In a gripper for pallet layers, a floor of rollers runs in plastic guides 20 mm thick along two steel side plates. The guides are too soft to carry the layer alone, so a ledge supports the level stretch of each.

- The ledge lies under the guide, against the inner face of an 8 mm side plate.
- Along the plate, other parts leave it from 30 to 585 mm from the gripper's middle.
- A moving rack passes 14 mm below the guide's underside.
- Load: 3.2 kN spread along the ledge in a crash stop.
- There are left and right places; one part for both would save stock.
- Damp air, no paint near the rollers.
- 800 a year.

Bright flat bar of 20 x 12 mm fits the gap as it comes. The 20 mm supports the guide's full thickness, and the 12 mm leaves 2 mm above the rack. Cut to 550 mm, it fills the free stretch with a little room at each end.

Six M6 threads, 100 mm apart, take screws from outside the side plate, so nothing stands out toward the rollers. The load acts about 10 mm from the plate and tries to tip the ledge about its lower edge, 6 mm under the screws. That is 3.2 × 10/6 = 5.3 kN, or 0.9 kN for each screw, which is little for M6.

The threads go right through. The same ledge can then be turned over for the other hand.

Mild steel is enough. The bar is sawn, drilled and tapped in a jig, and zinc-plated instead of painted.

The part in OpenSCAD (millimetres):

```openscad
// Guide ledge. X runs along the side plate from the gripper's middle, Y points up with the guide's underside at -642, and Z runs through the guide's thickness.

$fn = 96;
eps = 1;

GUIDE_T = 20;
LEDGE_ENDS = [32, 582];
LEDGE_Z = -642;
LEDGE_H = 12;
LEDGE_SCREWS = [for (x = [50 : 100 : 550]) [x, LEDGE_Z - LEDGE_H / 2]];
LEDGE_SCREW_D = 6;

module guide_ledge() {
    difference() {
        translate([LEDGE_ENDS[0], LEDGE_Z - LEDGE_H, 0])
            cube([LEDGE_ENDS[1] - LEDGE_ENDS[0], LEDGE_H, GUIDE_T]);
        for (at = LEDGE_SCREWS)
            translate([at[0], at[1], -eps])
                cylinder(d = LEDGE_SCREW_D, h = GUIDE_T + 2 * eps);
    }
}

guide_ledge();
```
